Floor and side walls of the battery bay under a cargo drone. Datum: centre of the floor's top face, x along the bay, z up.

- Two 20 kg batteries, 450 × 130 × 175 mm with a lug at each end over x = ±245, lie along x at y = ±93 and slide in from the +x end. They need cooling air.
- Three cross bars, 20 mm wide, lie under the floor at x = 0 and ±245. M6 screws go down into them at (245, ±93), (-245, ±71) and (-245, ±115).
- Four 14 mm posts stand on the floor at (±245, ±170). M8 screws pass up there and at (0, ±170).
- Guide strips are fixed from below by 2.9 mm screws at (±55, ±163), (±195, ±163), (±30, 0) and (±165, 0).
- A deck closes the top at z = 306. It is 550 mm long and 381.6 mm wide over its flanges, with M4 threads at x = ±80 and ±240, 15 mm below its top.
- Two grommets for 20 mm holes sit at (-146, 0) and (-200, 0).
- Load: 0.4 kN down from each battery.
- Rain and dust; 50 a year.

The posts stand directly over the cross bars, so loads from below are only clamped through the floor. The sheet itself holds batteries between bars 245 mm apart, and 1.2 mm of 5052 is enough because each battery's stiff case spans the bars on its end lugs.

One blank is cut by laser and folded to a U, 550 mm long, 384 mm wide and 307.2 mm high. That needs no tooling and no corner joints, and leaves both ends open, one of them for the batteries. 5052 takes the tight 1.2 mm inside bend. The deck's flanges fit between the walls and stiffen their free edges through eight M4 screws.

Four floor openings of 185 × 100 mm lie under the batteries, between the cross bars. The batteries stand on them and cover them whole, so air reaches the undersides there but doesn't enter the bay. It comes in by the open ends, and each wall has twelve upright slots of 20 × 40 mm in two rows for it to leave. Each wall also has two upright slits 1.5 mm wide. All screw and grommet holes are cut with the outline, so their places need no jig.

The part in CadQuery (millimetres):

```python
"""Battery cage. The origin is the centre of the floor's underside, 1.2 below the datum."""

import cadquery as cq


def corners_of(x, y):
    return [(x, y), (-x, y), (-x, -y), (x, -y)]


CLEAR = {3: 3.4, 4: 4.5, 5: 5.5, 6: 6.6, 8: 9}
PLATE = 3
GROMMET_HOLE = 20
CLAMP_H = 38
DECK_Z = CLAMP_H + PLATE  # the posts' upper ends lie this far below the axes of the drone's arms, from which CAGE_TOP, FLOOR_Z and CAGE_SLOT_Z are counted
POST_X = 245
POST_Y = 170
POST_L = 400
POST_SPOTS = corners_of(POST_X, POST_Y)
SPACER_SPOTS = POST_SPOTS + [(0, POST_Y), (0, -POST_Y)]
CAGE_L, CAGE_W, CAGE_T, CAGE_TOP = 550, 384, 1.2, -135
FLOOR_Z = -DECK_Z - POST_L
CAGE_SLOT, CAGE_SLOT_X, CAGE_SLOT_Z = (20, 40), (-212, -124, -42, 42, 124, 212), (-205, -270)
CAGE_SEAM_X, CAGE_SEAM, CAGE_SEAM_LAND = 168, 1.5, 30  # two upright seams in each wall, and the land at their ends
TOP_SCREW_X = (-240, -80, 80, 240)
TOP_SCREW_DROP = 15
PACK_W = 130
PACK_Y = 93
LANE_PLAY = 0.5
LANE_RAIL = 9
RAIL_X = 125
RAIL_SCREW_X = (-70, 70)
SPINE_SCREW_X = (-165, -30, 30, 165)
STOP_BOLT = 22
HARNESS_HOLES = ((-146, 0), (-200, 0))  # for the winch's power and signal leads, in deck and floor


def channel(length, width, height, t, r):
    """A bent U that stands on its web; width is outside, r is the inner bend radius."""
    outside = (
        cq.Workplane("XY")
        .box(length, width, height, centered=(True, True, False))
        .edges("|X and <Z")
        .fillet(r + t)
    )
    inside = (
        cq.Workplane("XY", origin=(0, 0, t))
        .box(length, width - 2 * t, height, centered=(True, True, False))
        .edges("|X and <Z")
        .fillet(r)
    )
    return outside.cut(inside)


CAGE_H = CAGE_TOP - FLOOR_Z + CAGE_T
PACK_SCREWS, STOP_SPOTS = [(POST_X, PACK_Y), (POST_X, -PACK_Y)], [(-POST_X, PACK_Y), (-POST_X, -PACK_Y)]
STOP_SCREWS = [(x, y + side * STOP_BOLT) for x, y in STOP_SPOTS for side in (1, -1)]
RAIL_Y = PACK_Y + PACK_W / 2 + LANE_PLAY + LANE_RAIL / 2
LANE_SCREWS = [(x + along, y) for x, y in corners_of(RAIL_X, RAIL_Y) for along in RAIL_SCREW_X] + [(x, 0) for x in SPINE_SCREW_X]

# As (x, height over the floor's underside)
wall_holes = (
    cq.Workplane("XZ")
    .pushPoints([(x, z - FLOOR_Z + CAGE_T) for x in CAGE_SLOT_X for z in CAGE_SLOT_Z])
    .slot2D(CAGE_SLOT[1], CAGE_SLOT[0], 90)
    .pushPoints([(CAGE_SEAM_X, CAGE_H / 2), (-CAGE_SEAM_X, CAGE_H / 2)])
    .slot2D(CAGE_H - 2 * CAGE_SEAM_LAND, CAGE_SEAM, 90)
    .pushPoints([(x, CAGE_H - TOP_SCREW_DROP) for x in TOP_SCREW_X])
    .circle(CLEAR[4] / 2)
    .extrude(CAGE_W, both=True)
)

floor_holes = (
    cq.Workplane("XY")
    .pushPoints(SPACER_SPOTS)
    .circle(CLEAR[8] / 2)
    .pushPoints(PACK_SCREWS + STOP_SCREWS)
    .circle(CLEAR[6] / 2)
    .pushPoints(LANE_SCREWS)
    .circle(CLEAR[3] / 2)
    .pushPoints(HARNESS_HOLES)
    .circle(GROMMET_HOLE / 2)
    .extrude(CAGE_T)
)

# air for the packs
air_holes = (
    cq.Workplane("XY")
    .rarray(POST_X, 2 * PACK_Y, 2, 2)
    .rect(185, 100)
    .extrude(CAGE_T)
    .edges("|Z")
    .fillet(20)
)

cage = (
    channel(CAGE_L, CAGE_W, CAGE_H, CAGE_T, CAGE_T)
    .cut(wall_holes)
    .cut(floor_holes)
    .cut(air_holes)
)

result = cage
```
